We need the core of a tape feed roller. It carries a polyurethane tyre and sits on the free end of an overhung shaft.

All positions run forward from the front face of the shaft's collar, against which the core seats. The shaft is 14.97 mm thick and 105 mm long. From 2 to 13 mm it has a flat, 7 mm from the axis. The tyre is a tube of 42 mm bore and 60 mm outside, and lies from 15 to 115 mm. It slides on from the front.

Two pinch wheels press on the tyre with 111 N each. One stands at 37 mm, the other as far out as 106 mm with the widest tape. The motor's peak torque is 4.8 N m and the speed 48 rpm. The tyre must run true, since it sets the tape's speed. To renew it, the core is drawn off forward with the tyre on. The yearly need is 200.

The tyre runs true only if the core's outside is concentric with its bore. So I turn the 42 mm diameter and ream the 15 mm bore in one chucking. The material is 6061, because the core hangs in front of the bearings, where steel would weigh nearly three times as much.

The core is 131 mm long. Its 42 mm part ends at 118 mm, 3 mm beyond the tyre, and a 32 mm nose follows. The shaft stops at 105 mm and the outer wheel can press at 106 mm, so the core itself carries the load there. With 13.5 mm of wall it does so easily.

The tyre is bonded on. At 4.8 N m the joint sees 4,800 / 21 = 229 N on 13,200 mm², or 0.02 MPa.

An M5 set screw at 7.5 mm bears on the shaft's flat. It sits in the bare 15 mm behind the tyre, so the core can be loosened without disturbing the bond.

The model, in CadQuery:

```python
"""Roller core."""

import cadquery as cq

SET_Z = {"roller": 7.5}
ROLLER_CORE_D = 42
CORE_L = 131
FEED_SHAFT_D = 15


def stepped(start, *steps, bore=0, edge=0.5, lead=0):
    """A turned piece along z from start, in steps (diameter, z where it ends), with both ends chamfered; lead chamfers the bore."""
    section, z = [], start
    for d, end in steps:
        section += [(d / 2, z), (d / 2, end)]
        z = end
    if edge:
        first, last = section[0][0], section[-1][0]
        section = [(first - edge, start), (first, start + edge), *section[1:-1], (last, z - edge), (last - edge, z)]
    mouths = [(bore / 2, z - lead), (bore / 2, start + lead)] if lead else []
    points = [(bore / 2 + lead, start), *section, (bore / 2 + lead, z), *mouths]
    return cq.Workplane("XZ").polyline(points).close().revolve(360, (0, 0, 0), (0, 1, 0))


core = stepped(0, (ROLLER_CORE_D, CORE_L - 13), (32, CORE_L), bore=FEED_SHAFT_D, edge=1, lead=0.5)
core = core.cut(
    cq.Workplane("XZ", origin=(0, ROLLER_CORE_D / 2, SET_Z["roller"])).circle(5 / 2).extrude(15)
)  # tapped M5

result = core
```
